A 19 kg permanent-magnet rotor turns at 3000 rpm and is balanced to G2.5, about 150 g mm, by removing metal near both ends. Each motor needs two such correction pieces, 6000 a year, clamped against the end faces of the magnet hubs on a 45.05 mm shaft seat; 8 mm of length is free there between the hub and a 55 mm collar or a 58 mm nut. The rotor must still pass through a 106 mm stator bore, and the magnets' ends, at 47 to 51.5 mm radius, must not be short-circuited.

What counts here is mass at a large radius that carries no magnetic flux. Stainless 303 gives both: it weighs nearly three times as much as aluminium, and unlike plain steel it does not bridge the magnets' ends. I turn the ring from hollow bar.

It fills the 8 mm length and is 100 mm outside, which leaves 3 mm a side in the stator bore. An 8 mm hole drilled through at 43 mm radius removes 3.2 g, or 137 g mm, nearly as much as may remain in the finished rotor. What must come out can be more: a rotor whose mass sits 0.03 mm off its axis starts with 570 g mm. Five such holes side by side, 16 degrees apart, take out about 630 g mm from one ring, and smaller ones trim the rest. The 45 mm bore shrinks onto the seat, so the ring cannot shift after balancing. All edges have 0.8 mm chamfers, which help the hot ring onto the shaft.

The model, in FreeCAD:

```python
"""Balance ring."""

import FreeCAD as App
import Part
from FreeCAD import Vector

HUB_BORE = 45
RING_D, RING_T, LEAD_IN = 100, 8, 0.8


def section(points):
    """Half of a round piece's section, to revolve about Z."""
    corners = [Vector(x, 0, z) for x, z in points]
    return Part.Face(Part.makePolygon(corners + corners[:1]))


def ring_section(bore, d, length, edge):
    """The section of a ring on z = 0 with all four edges chamfered."""
    i, o = bore / 2, d / 2
    return section([(i, edge), (i + edge, 0), (o - edge, 0), (o, edge), (o, length - edge), (o - edge, length), (i + edge, length), (i, length - edge)])


bore = HUB_BORE
d = RING_D
length = RING_T
edge = LEAD_IN

result = ring_section(bore, d, length, edge).revolve(Vector(0, 0, 0), Vector(0, 0, 1), 360)
Part.show(result)
```
